Each robot has five end stops, one at the swivel and two each at shoulder and elbow, and all use the same pin: 15,000 a year.

The pin is pressed into a reamed 20 mm hole, 41 mm deep, in cast iron, ductile iron or aluminium. A urethane sleeve, 28 mm outside and 19 mm high, is stretched over the part that stands out and takes the first of the blow.

The worst case is the shoulder driving at its peak of 1,600 N m against a pin 132 mm from its axis, with the force anywhere up to the pin's tip. That must leave no damage. In a crash at full speed the pin may give way, but it should bend, not break off. The stops sit outdoors of any seal, among spatter and dust.

1,600 / 0.132 = 12 kN pushes on the pin. At the tip, 19 mm out of the hole, it bends the pin with 230 N m. A 20 mm section has 785 mm³, so the stress at the hole's mouth is about 290 MPa. Mild steel would yield there.

Tempered 42CrMo4 bar stays elastic with a good margin, and it is tough: in a crash at speed it bends and is replaced, where a hardened pin could snap.

The shape is as plain as it can be, as one pin serves all five places: 60 mm long, of which 41 fill the hole and 19 carry the sleeve. It is turned to 20.04 mm for the press fit, with a 1 mm chamfer at both ends, so it has no wrong way round. Blackening protects the part that shows.

The model, in FreeCAD:

```python
"""Stop pin."""

import FreeCAD as App
import Part
from FreeCAD import Vector

TIGHT = 0.02  # press fit of the pin in its hole, on the radius

STOP_PIN_D, STOP_PIN_LENGTH = 20, 60  # tough steel: in a crash at speed it bends, and is then replaced
BUFFER_H = 19

piece = Part.makeCylinder(STOP_PIN_D / 2 + TIGHT, STOP_PIN_LENGTH, Vector(0, 0, BUFFER_H - STOP_PIN_LENGTH))
piece = piece.makeChamfer(1, [e for e in piece.Edges if isinstance(e.Curve, Part.Circle)])

result = piece
Part.show(result)
```
